- Joins a small servo motor to the strain-wave reducer in a robot's wrist, and keeps the reducer's grease in.
- Everything lies on one axis; the datum is the reducer's rear face.
- Reducer: round opening of 37 mm with 5 mm of free depth before its moving parts, and four M3 threads on a 48 mm circle. Its wave generator, 35 mm across, is held on the motor's shaft by a screw from the output side.
- Motor: 40 mm square flange, pilot 30 mm across and 3 mm high, four 3.4 mm holes on a 46 mm circle at its corners. Its shaft must reach 15 mm into the reducer; it is 20 mm long from the flange, and runs in an oil seal in the motor.
- The wrist's bore round it all is 56 mm.
- Reaction torque at peak: about 0.5 N m.
- The motor must come off while the adapter stays on the reducer.
- 500 a year.

The shaft is 20 mm long and 15 must enter the reducer, so the flange is 5 mm thick. All its fits are round and share one axis, which makes it a turned piece. I use 6061 bar and leave it bare. An outside of 55 mm clears the 56 mm bore.

A spigot 36.97 mm across and 4 mm long centres it in the reducer, and ends 1 mm short of the moving parts. The through bore of 30 mm centres the motor.

The motor's own seal closes the way along its shaft. Grease could still escape along both fits. An O-ring of 1.5 mm cord lies in a groove on the spigot, with 1.2 mm of room, so it is squeezed by a fifth. A 1 mm O-ring lies in a recess 0.8 mm deep at the mouth of the bore, under the motor.

Four plain holes on 48 mm take the reducer's screws. They stand opposite the motor's flat sides: the heads begin 21.2 mm from the axis and the motor ends at 20. The four M3 threads for the motor lie between them, so the motor comes off alone, once the screw in its shaft's end is out. The wave generator is too wide for the 30 mm bore and stays in the reducer.

The model, in CadQuery:

```python
"""J6 motor adapter."""

import cadquery as cq

PLAY, GAP, LEAD_IN = 0.03, 0.1, 0.5     # off a pilot; between the parts of a bought unit; chamfer
CLEAR = {3: 3.4, 4: 4.5, 5: 5.5, 6: 6.6, 8: 9, 10: 11}

MOTOR_PILOT, MOTOR_CIRCLE, MOTOR_SCREW = 30, 46, 3
GEAR_FLEX = 36.8
J6_BODY = 56
ADAPTER_CIRCLE = 48
O_RING, O_RING_Z, O_RING_GROOVE = 1.5, 1.8, 2          # cord; middle and width of its groove
O_RING_SQUEEZED = 0.8 * O_RING
THIN_RING, THIN_SQUEEZED = 1, 0.8                       # cord of the O-ring under the motor; depth of its recess
J6_ADAPTER = 5
SPIGOT = 4

# A ring whose spigot (+z) enters the reducer and carries an O-ring; its bore is the motor's pilot,
# and a second O-ring lies in its mouth.
outside = (J6_BODY - 1) / 2
r, hole, root = (GEAR_FLEX + 2 * GAP - PLAY) / 2, MOTOR_PILOT / 2, GEAR_FLEX / 2 + GAP - O_RING_SQUEEZED
low, high = O_RING_Z - O_RING_GROOVE / 2, O_RING_Z + O_RING_GROOVE / 2
mouth, seat = hole + 2 * THIN_RING, THIN_SQUEEZED - J6_ADAPTER

profile = [
    (hole, seat + LEAD_IN),
    (hole + LEAD_IN, seat),
    (mouth, seat),
    (mouth, -J6_ADAPTER),
    (outside - LEAD_IN, -J6_ADAPTER),
    (outside, -J6_ADAPTER + LEAD_IN),
    (outside, 0),
    (r, 0),
    (r, low),
    (root, low),
    (root, high),
    (r, high),
    (r, SPIGOT - LEAD_IN),
    (r - LEAD_IN, SPIGOT),
    (hole, SPIGOT),
]

body = cq.Workplane("XZ").polyline(profile).close().revolve(360, (0, 0, 0), (0, 1, 0))

result = (
    body.copyWorkplane(cq.Workplane("XY"))
    # reducer screws
    .polarArray(ADAPTER_CIRCLE / 2, 0, 360, 4)
    .hole(CLEAR[3])
    # motor screws
    .polarArray(MOTOR_CIRCLE / 2, 45, 360, 4)
    .hole(MOTOR_SCREW)
)
```
